A glassed solar cell, 80 mm wide and 40 high, gives 0.5 A from its front face, and that current must cross the cell's lower edge to conductors on the board. These conductors lie flush with the cell's front, start 0.2 mm beyond its edge and are at least 0.8 mm wide; they can be reached over 7 mm at the cell's middle and at 20.5 mm to either side. Heat and cold change the gap by 0.02 mm in every orbit, so the connection must flex without tiring, and a single crack must not cut off the cell. The yearly need is 28.

Flexing in every orbit rules out a stiff strap, so the metal must be thin and have spare length. I cut the piece from 0.025 nickel silver foil and form its loops over a mandrel, all at once.

Three tabs lie at the three contact places, and each sends four fingers 1.3 wide over the edge. One cracked finger leaves eleven. Together they carry 0.5 A through 12 x 1.3 x 0.025 = 0.39 mm2.

Every finger crosses the gap in an upright loop 0.8 high and 1 long. Half the movement, 0.01, bends each leg. Even with both ends of the leg held square, the strain is at most 3 x 0.025 x 0.01 / 0.8² = 0.12 %, which stays elastic. A flat foot of 0.5 beyond the loop takes the solder.

On the cell, a zigzag strip 0.8 to 0.9 wide links the tabs and runs to 1 mm from each side. It gathers current across the full width and shades little.

The model, in FreeCAD:

```python
"""Interconnect."""

import math
import FreeCAD as App
import Part
from FreeCAD import Vector

LINK_T = 0.025
LINK_TAB = (7, 2.6)
LINK_PITCH = 20.5
LINK_RISE = 3
LINK_W = 0.9
LINK_REACH = 39
FINGER_W, FINGER_COUNT = 1.3, 4
LOOP_FOOT, LOOP_SPAN, LOOP_H, LOOP_R = 0.5, 1, 0.8, 0.2

LANDS = (-LINK_PITCH, 0, LINK_PITCH)
FINGER_PITCH = (LINK_TAB[0] - FINGER_W) / (FINGER_COUNT - 1)
FINGERS = [u + (n - (FINGER_COUNT - 1) / 2) * FINGER_PITCH for u in LANDS for n in range(FINGER_COUNT)]
LOOP_FROM = LOOP_FOOT - LINK_TAB[1] / 2
LOOP_TO = LOOP_FROM + LOOP_SPAN


def collector():
    """What lies on the cell's front: three tabs, and the zigzag that links them and runs on to the cell's sides."""
    half, top = LINK_TAB[0] / 2, LINK_TAB[1] / 2
    strip = [Part.makeBox(LINK_TAB[0], top - LOOP_TO, LINK_T, Vector(u - half, LOOP_TO, 0)) for u in LANDS]
    for side in (-1, 1):
        for ridge in ([(half, top), (LINK_PITCH / 2, top + LINK_RISE), (LINK_PITCH - half, top)], [(LINK_PITCH + half, top), (LINK_REACH, top + LINK_RISE)]):
            corners = [*[Vector(side * x, y - LINK_W, 0) for x, y in ridge], *[Vector(side * x, y, 0) for x, y in reversed(ridge)]]
            corners = corners[::side]
            outline = Part.makePolygon(corners + corners[:1])
            strip.append(Part.Face(outline).extrude(Vector(0, 0, LINK_T)))
    return strip


def loop_side(d):
    """One side of a finger's profile, d above its middle line, from the foot's end to the tab."""
    middle, bend = LINK_T / 2, LOOP_R + LINK_T / 2
    x = -FINGER_W / 2
    low, high = middle + bend, middle + LOOP_H - bend
    # centre, radius, first and last angle of each bend
    bends = [
        (LOOP_FROM, low, bend - d, -90, 0),
        (LOOP_FROM + 2 * bend, high, bend + d, 180, 90),
        (LOOP_TO - 2 * bend, high, bend + d, 90, 0),
        (LOOP_TO, low, bend - d, 180, 270),
    ]
    edges = []
    last = Vector(x, -LINK_TAB[1] / 2, middle + d)
    for y, z, radius, a0, a1 in bends:
        start, mid, end = [
            Vector(x, y + radius * math.cos(math.radians(a)), z + radius * math.sin(math.radians(a)))
            for a in (a0, (a0 + a1) / 2, a1)
        ]
        edges.append(Part.LineSegment(last, start).toShape())
        edges.append(Part.Arc(start, mid, end).toShape())
        last = end
    return edges


def make_finger():
    """A finger with its upright loop, centred on x = 0."""
    x = -FINGER_W / 2
    foot_end = Part.makeLine(Vector(x, -LINK_TAB[1] / 2, LINK_T), Vector(x, -LINK_TAB[1] / 2, 0))
    tab_end = Part.makeLine(Vector(x, LOOP_TO, 0), Vector(x, LOOP_TO, LINK_T))
    profile = Part.Wire(loop_side(-LINK_T / 2) + [tab_end] + loop_side(LINK_T / 2)[::-1] + [foot_end])
    return Part.Face(profile).extrude(Vector(FINGER_W, 0, 0))


def make_interconnect():
    """Twelve fingers lead over the cell's lower edge, each in an upright loop that stays free of solder: 0.02 of thermal movement strains it by 0.06%.
    z = 0 is the cell's front; its lower edge lies at y = -0.4, and the board's conductors start at y = -0.6."""
    finger = make_finger()
    link = collector() + [finger.translated(Vector(u, 0, 0)) for u in FINGERS]
    return link[0].multiFuse(link[1:]).removeSplitter()


result = make_interconnect()
Part.show(result)
```
